Design the piece that centres one end of a compression spring on a 12 mm thick steel lug with a reamed 16 mm hole. The spring has 4 mm wire and an inside diameter of 34 mm, bears on the lug itself with up to 416 N, and works between 94 and 54 mm long with the same piece at each end; for fitting and removal, an M8 threaded rod must pass through both lugs to draw the spring down. It works in a dry indoor vehicle that has four such springs, so 800 pieces are needed a year.

Since the spring pushes on the lug directly, this piece only has to keep the coil from wandering. A round spigot of 33 mm does that with 0.5 mm of room all round. It is 10 mm high, more than two wires, and its 2 mm chamfer guides the coil on. With the spring at 54 mm, two facing spigots still stand 34 mm apart.

The shank is 16.04 mm for a press fit in the 16 mm hole, so the seat stays put while the spring is out. It has a tapered lead and stops 1 mm inside the lug's far face, leaving that face free for the draw rod's nut and washer.

A 9 mm bore passes the M8 rod and leaves a 3.5 mm wall in the shank. Every surface is round about one axis, so the piece is turned from C45 bar, drilled, parted off and blackened.

The part in OpenSCAD (millimetres):

```openscad
// Spring seat. Pressed into its lug. A threaded rod through both seats draws the spring down while the upper lug is screwed on, or taken off.

$fn = 96;

LUG_T = 12;
SPRING_D = 42;
SPRING_WIRE = 4;
SEAT_HEIGHT = 10;
SEAT_SHANK = 16;
SHANK_PRESS = 0.04;
DRAW_ROD_CLEAR = 9;

SEAT_SPIGOT = SPRING_D / 2 - SPRING_WIRE - 0.5;
SEAT_SHANK_R = (SEAT_SHANK + SHANK_PRESS) / 2;
SEAT_BORE = DRAW_ROD_CLEAR;

// Outline of (radius, z).
SPRING_SEAT = [
    [SEAT_BORE / 2, 1 - LUG_T],
    [SEAT_SHANK / 2 - 0.5, 1 - LUG_T],
    [SEAT_SHANK_R, 2 - LUG_T],
    [SEAT_SHANK_R, 0],
    [SEAT_SPIGOT, 0],
    [SEAT_SPIGOT, SEAT_HEIGHT - 2],
    [SEAT_SPIGOT - 2, SEAT_HEIGHT],
    [SEAT_BORE / 2, SEAT_HEIGHT]
];

module seat() {
    rotate_extrude() polygon(SPRING_SEAT);
}

seat();
```
